This piece carries a replaceable bearing insert on a flat steel bed. The insert's outside is a 150 mm sphere, 42 mm wide, centred in the ball plane 95 mm above the bed. It tilts 2 degrees each way and brings 68 kN down or 17 kN up. Two M22 bolts with 39 mm washers stand at 280 mm centres and need 8 mm of adjustment each way across the shaft.

From the ball plane, a 3 mm grease hole lies 13 mm in front, fed from an M10x1 fitting on top. Set screws lie 33 mm in front and take a straight bit from above. A 4 mm pin stands 2 mm out of the sphere, 12 mm behind and at the side, and must stop the insert creeping round. Room is 400 x 105 x 205 mm high, in grit and spray; 10,000 a year.

The load is mostly downward and the shape is heavy and hollow, so I sand cast it in grey iron and machine only the sole, pads, seat and port. The ring is closed, without a cap. Two slots 50 mm high in the back of the seat let the insert in edgewise, and one of them also catches the pin.

The seat has 20 mm of iron below it, and a 40 mm wide strip of sole runs straight through to the bed. Arches on either side and a pocket under each foot save iron. The pockets end 8 mm short of the bolt slots, which are 27 x 40 mm and give 9 mm each way.

A 4 mm drilling feeds a 5 mm wide groove in the seat, so the grease hole stays partly open at full tilt. The crown's front face would crowd a bit at the set screws, so a notch cuts it back to 25.5 mm from the ball plane. Crown, flanks and feet are drafted to leave the sand.

The part in build123d (millimetres):

```python
"""Housing."""

from math import cos, radians, sin, tan
from build123d import *

AXIS_H, HEIGHT, PAD_H = 95, 187, 35
LENGTH, WIDTH = 360, 90
SPHERE_R = 75  # the seat takes any UC314 insert
BOLT_X, SLOT_L, SLOT_W = 140, 40, 27  # for two M22 bolts with washers
PORT_D = 10
PORT_DRILL = 9
CROWN_R = HEIGHT - AXIS_H
DRAFT, SMALL_DRAFT = 3, 1.5
FLANK_LEAN, FLANK_FILLET = 3, 8
FACE_Y, FACE_LEAN = 35, 1.5
FOOT_X, FOOT_H, FOOT_CORNER, FOOT_BEVEL = 65, 31, 7, 15
BLEND_Z, BLEND_R = (32, 47), (4, 40)  # from the foot's side into the face
EDGE_R, SMALL_R = 3, 2
PAD_R = 30  # each pad is milled flat for the washer
ARCH_H, ARCH_R, ARCH_DRAFT = 8, 250, 7  # low enough to leave a wall under the UC314 seat
RIB_W = 40  # between the two arches the sole runs through and carries the seat
RECESS_R, RECESS_Y, RECESS_DRAFT, MOUTH_R = 80, 22, 4, 4  # the bend of a 6 mm ISO 2936 key clears the mouth at both set screws
NOTCH_R, NOTCH_Y = 26, 25.5  # lets a straight bit reach the set screws
LOADING_W, LOADING_R = 50, 77  # two slots, through which an insert up to 48 wide goes edgewise
POCKET_X, POCKET_L, POCKET_W, POCKET_H, POCKET_CORNER = 90, 44, 56, 13, 12  # under each foot; it stops short of the bolt, so that the washer presses on solid iron
GREASE_Y, GREASE_W, GREASE_R = 13, 5, 76
SPOT_D, SPOT_Z, PORT_THREAD, PORT_DEPTH, FEED_D = 15, 184.5, 7, 9, 4
ABOVE, BELOW = (Align.CENTER, Align.CENTER, Align.MIN), (Align.CENTER, Align.CENTER, Align.MAX)
SHAFT = Axis((0, 0, AXIS_H), (0, 1, 0))
SECTION = Plane((0, 0, AXIS_H), (0, 0, -1), (1, 0, 0))  # local x is the radius, local y runs along the shaft


def face_y(z):
    return FACE_Y - z * tan(radians(FACE_LEAN))


def upright(foot_h, drafted=True):
    """Crown, flanks and feet, drawn from the parting toward +y."""
    tangent = (CROWN_R * cos(radians(FLANK_LEAN)), AXIS_H + CROWN_R * sin(radians(FLANK_LEAN)))
    root = (tangent[0] + (tangent[1] - foot_h) * tan(radians(FLANK_LEAN)), foot_h)
    with BuildPart() as body:
        with BuildSketch(Plane.XZ):
            with BuildLine():
                Polyline((0, 0), (LENGTH / 2, 0), (LENGTH / 2, foot_h), root, tangent)
                mirror(about=Plane.YZ)
                ThreePointArc(tangent, (0, AXIS_H + CROWN_R), (-tangent[0], tangent[1]))
            make_face()
        extrude(amount=-WIDTH)
        if drafted:
            draft(body.faces().filter_by(Axis.Z).group_by(Axis.Z)[-1], Plane.XZ.reverse(), SMALL_DRAFT)
        draft(body.faces().filter_by(Axis.X) + body.faces().filter_by(lambda f: f.center().Z > AXIS_H / 2) - body.faces().filter_by(Axis.Y), Plane.XZ.reverse(), DRAFT)
        fillet([body.edges().sort_by_distance((side * root[0], WIDTH / 2, foot_h))[0] for side in (1, -1)], FLANK_FILLET)
    return body.part


def recess():
    """The drafted hollow of one face."""
    with BuildPart() as hollow:
        with BuildSketch(SECTION) as section:
            floor = (RECESS_R, RECESS_Y)
            Polygon((0, RECESS_Y), floor, (RECESS_R + (WIDTH - RECESS_Y) * tan(radians(RECESS_DRAFT)), WIDTH), (0, WIDTH), align=None)
            fillet(section.vertices().sort_by_distance(floor)[0], EDGE_R)
        revolve(axis=SHAFT)
    return hollow.part


def housing_half():
    """What the casting's front and back have in common."""
    top = HEIGHT + 1
    face = Plane(Pos(0, FACE_Y, 0) * Rot(FACE_LEAN - 90, 0, 0))
    foot_top = Plane(Pos(0, 0, FOOT_H) * Rot(-SMALL_DRAFT, 0, 0))
    with BuildPart() as pads:
        with BuildSketch():
            SlotCenterToCenter(2 * BOLT_X, 2 * PAD_R)
        extrude(amount=AXIS_H)
        with BuildSketch(foot_top):
            SlotCenterToCenter(2 * BOLT_X, 2 * (PAD_R + SMALL_R) + 1)
        extrude(amount=-POCKET_H)
        fillet(pads.faces().filter_by(foot_top).sort_by(Axis.Z)[-1].inner_wires()[0].edges(), SMALL_R)
        add(upright(PAD_H, drafted=False), mode=Mode.INTERSECT)
    with BuildPart() as arch:
        rise = (FACE_Y - RIB_W / 2) * tan(radians(ARCH_DRAFT))
        with Locations(Plane.XZ.reverse().shift_origin((0, 0, ARCH_H - ARCH_R)).offset(RIB_W / 2)):
            Cone(ARCH_R - rise, ARCH_R + rise, 2 * FACE_Y - RIB_W, align=ABOVE)
        fillet(arch.edges().sort_by(Axis.Y)[0], EDGE_R)
    with BuildPart() as half:
        add(upright(FOOT_H))
        with BuildSketch(Plane.YZ) as side:
            Polygon((0, 0), (WIDTH / 2, 0), (WIDTH / 2, BLEND_Z[0]), (face_y(BLEND_Z[1]), BLEND_Z[1]), (face_y(top), top), (0, top), align=None)
            for z, radius in zip(BLEND_Z, BLEND_R):
                fillet(side.vertices().filter_by_position(Axis.Y, z, z), radius)
        extrude(amount=LENGTH, both=True, mode=Mode.INTERSECT)
        ends = lambda e: abs(e.center().X) > LENGTH / 2 - FOOT_CORNER
        fillet(half.edges().filter_by(ends).group_by(Axis.Y)[-1], FOOT_CORNER)
        fillet([e for e in half.edges().filter_by(ends) if e.center().Z > FOOT_H - EDGE_R and e.center().Y > 1], EDGE_R)
        add(pads)
        # The face runs on round the recess and down between the feet, over the arch
        with BuildSketch(face):
            Rectangle(2 * FOOT_X, 2 * AXIS_H + 20)
        extrude(amount=WIDTH / 4, taper=-FOOT_BEVEL, mode=Mode.SUBTRACT)
        fillet([half.edges().sort_by_distance((side * FOOT_X, WIDTH / 2, FOOT_H / 2))[0] for side in (1, -1)], EDGE_R)
        with BuildSketch(face), Locations((0, -AXIS_H)):
            Circle(RECESS_R + MOUTH_R + 1.5)
        extrude(amount=WIDTH / 4, taper=-FOOT_BEVEL, mode=Mode.SUBTRACT)
        fillet([half.edges().sort_by_distance((side * FOOT_X, FACE_Y, FOOT_H / 2))[0] for side in (1, -1)], SMALL_R)
        add(arch, mode=Mode.SUBTRACT)
        add(recess(), mode=Mode.SUBTRACT)
        fillet(half.edges(Select.LAST).filter_by(GeomType.ELLIPSE), MOUTH_R)
    return half.part


def housing_casting():
    """The housing before it is cored and machined."""
    with BuildPart() as casting:
        add(housing_half())
        mirror(about=Plane.XZ)
        with BuildPart(mode=Mode.SUBTRACT) as slots:  # two loading slots in the back
            with BuildSketch(Plane.XZ.reverse().shift_origin((0, 0, AXIS_H))) as outline:
                Circle(LOADING_R)
                Rectangle(LENGTH, LOADING_W, mode=Mode.INTERSECT)
                fillet(outline.vertices().filter_by(lambda v: abs(v.Y) > 1), EDGE_R)
            extrude(amount=FACE_Y, taper=-SMALL_DRAFT)
            fillet(slots.edges().group_by(Axis.Y)[0], SMALL_R)
        with Locations((0, -NOTCH_Y - NOTCH_R, HEIGHT)):
            Cylinder(NOTCH_R, 2 * NOTCH_R, mode=Mode.SUBTRACT)
        fillet(casting.edges().sort_by_distance((0, -NOTCH_Y, HEIGHT))[0], SMALL_R)
    return casting.part


def foot_pocket():
    """The pocket under the right foot."""
    with BuildPart() as pocket:
        with BuildSketch(), Locations((POCKET_X, 0)):
            RectangleRounded(POCKET_L, POCKET_W, POCKET_CORNER)
        extrude(amount=POCKET_H, taper=DRAFT)
        fillet(pocket.edges().group_by(Axis.Z)[-1], EDGE_R)
    return pocket.part


with BuildPart() as housing:
    add(housing_casting())
    add([foot_pocket(), foot_pocket().mirror(Plane.YZ)], mode=Mode.SUBTRACT)
    with BuildSketch(), GridLocations(2 * BOLT_X, 0, 2, 1):
        SlotOverall(SLOT_L, SLOT_W)
    extrude(amount=PAD_H, mode=Mode.SUBTRACT)
    with BuildSketch(SECTION):  # seat and grease groove
        Circle(SPHERE_R)
        Rectangle(SPHERE_R, 2 * RECESS_Y + 2, align=(Align.MIN, Align.CENTER), mode=Mode.INTERSECT)
        with Locations((0, -GREASE_Y)):
            Rectangle(GREASE_R, GREASE_W, align=(Align.MIN, Align.CENTER))
    revolve(axis=SHAFT, mode=Mode.SUBTRACT)
    with Locations((0, -GREASE_Y, SPOT_Z)):  # grease port
        Cylinder(SPOT_D / 2, SPOT_D, align=ABOVE, mode=Mode.SUBTRACT)
        for d, depth in ((PORT_D, PORT_THREAD), (PORT_DRILL, PORT_DEPTH), (FEED_D, SPOT_Z - AXIS_H)):
            Cylinder(d / 2, depth, align=BELOW, mode=Mode.SUBTRACT)

result = housing.part
```
